Where a motor's power cable leaves the housing, this piece holds it and presses its rubber seal. Datum: the seat on the motor and the cable's axis; x runs to the motor's rear, y across, mm.
- Seat: flat, 21.8 wide, corners R2.1, from x = −7.9 to 7.0, where the next housing part stands up. The seat itself is two parts milled to one plane; their joint crosses it at x = 1.5, under the bush's lip, and is filled with liquid gasket.
- Two M2 × 6 screws with 4 mm heads at x = 4.25, y = ±8.3; threads 4.2 deep.
- Cable: 7 across, leaving square to the seat; it may be bent by hand.
- Rubber bush on the cable: lip 11.3 across and 1.5 thick on the seat, then a cone from 10.4 to 9.3, 5.7 long in all. Squeeze the lip by about a fifth and the cone on to the jacket.
- IP55, 200 V cores inside, so flame-retardant.
- At most 20 high; no wall under 0.6.
- 20,000 a year.

It insulates, resists flame and has a shaped inside, so I mould it in PBT-GF30 V0, parted at the seat. One core forms the whole room for the bush.

That room starts 1.2 mm deep for the 1.5 mm lip, a squeeze of 20%. It then narrows from 10.0 to 8.6 over 5 mm, which presses the cone inward by 0.23 mm a side. Rubber doesn't compress, so the room runs on to 15.4 mm and lets it swell past its nose.

A neck 13.8 mm across, reaching 17.4, steadies the cable. Its mouth widens from 7.4 to 7.8.

The base is 14.3 × 21 × 4.9 mm. Screw heads sink to a floor 3 mm up, which puts 3 mm of screw in the thread. Two pockets under the front keep the plastic from getting thick. With both screws at the rear, the front of the lip is pressed least and needs a water test.

CAD program (CadQuery, mm):

```python
"""Power outlet."""

import math
import cadquery as cq

DRAFT_PLASTIC = 0.5
POWER_D = 7
POWER_FRONT, POWER_BACK, POWER_W, POWER_BASE, POWER_R = 7.5, 6.8, 21, 4.9, 0.8
POWER_NECK_D, POWER_NECK_H, POWER_TIP_D, POWER_H = 13.8, 10.4, 13.2, 17.4
POWER_SCREW_X, POWER_SCREW_Y, POWER_SCREW_Z = 4.25, 8.3, 3
POWER_CORE_D, POWER_CORES = 3.2, [(-4.25, 7.6), (-4.25, -7.6)]  # pockets under the base
POWER_BUSH = (10, 8.6, 5, 15.4)  # foot, tip and length of the cone that squeezes it, and the end of the room beyond
OUTLET_EDGE = 0.4
LIP_W = 0.65
LIP_ROOM = 1.2
LIP_PLAY = 0.45
CLEAR = {2: 2.4, 2.5: 2.9, 3: 3.4}


def lean(depth, angle):
    return depth * math.tan(math.radians(angle))


def section(points, radii=None):
    """Half a section through (r, z) points, to revolve; radii rounds the corners, by their index."""
    half = cq.Sketch().polygon([*points, points[0]])
    for k, radius in (radii or {}).items():
        half = half.reset().vertices(cq.selectors.NearestToPointSelector((*points[k], 0))).fillet(radius)
    return cq.Workplane("XZ").placeSketch(half.reset())


def bush_room(cable, foot, tip, cone, length, top):
    lip, end = foot / 2 + LIP_W + LIP_PLAY, tip / 2 - lean(length - cone - LIP_ROOM, DRAFT_PLASTIC)
    return section([(0, 0), (lip + 0.03, 0), (lip, LIP_ROOM), (foot / 2, LIP_ROOM), (tip / 2, LIP_ROOM + cone), (end, length), (cable / 2 + 0.2, length), (cable / 2 + 0.4, top), (0, top)],
                   {2: 0.15, 5: 0.3})


outlet = (
    cq.Workplane("XY", origin=((POWER_BACK - POWER_FRONT) / 2, 0, 0))
    .placeSketch(cq.Sketch().rect(POWER_FRONT + POWER_BACK, POWER_W).vertices().fillet(POWER_R).reset())
    .extrude(POWER_BASE, taper=2 * DRAFT_PLASTIC)
    .faces(">Z").edges().fillet(OUTLET_EDGE)
)

neck, tip = POWER_NECK_D / 2, POWER_TIP_D / 2
outlet = outlet.union(
    section([(0, 0), (neck, 0), (neck - 0.15, POWER_NECK_H), (tip + 0.05, POWER_NECK_H + 0.6), (tip - 0.05, POWER_H), (0, POWER_H)], {4: 2})
    .revolve(360, (0, 0, 0), (0, 1, 0))
)
# where the neck meets the top of the base
outlet = (
    outlet.edges()
    .filter(lambda e: e.geomType() == "CIRCLE" and abs(e.Center().z - POWER_BASE) < 1e-3 and e.radius() > tip)
    .fillet(OUTLET_EDGE)
)
outlet = outlet.cut(bush_room(POWER_D, *POWER_BUSH, POWER_H).revolve(360, (0, 0, 0), (0, 1, 0)))

screw_seats = (
    cq.Workplane("XY", origin=(0, 0, POWER_SCREW_Z))
    .pushPoints([(POWER_SCREW_X + 2, POWER_SCREW_Y + 2), (POWER_SCREW_X + 2, -POWER_SCREW_Y - 2)])
    .box(8.3, 8.3, POWER_BASE - POWER_SCREW_Z, centered=(True, True, False))
    .edges("|Z").fillet(2.15)
)
screw_holes = (
    cq.Workplane("XY")
    .pushPoints([(POWER_SCREW_X, POWER_SCREW_Y), (POWER_SCREW_X, -POWER_SCREW_Y)])
    .circle(CLEAR[2] / 2 - 0.1)
    .extrude(POWER_BASE)
)
cores = (
    cq.Workplane("XY")
    .pushPoints(POWER_CORES)
    .circle(POWER_CORE_D / 2)
    .extrude(POWER_BASE - 1.6, taper=2 * DRAFT_PLASTIC)
    .faces(">Z").edges().fillet(OUTLET_EDGE)
)

result = outlet.cut(screw_seats).cut(screw_holes).cut(cores)
```
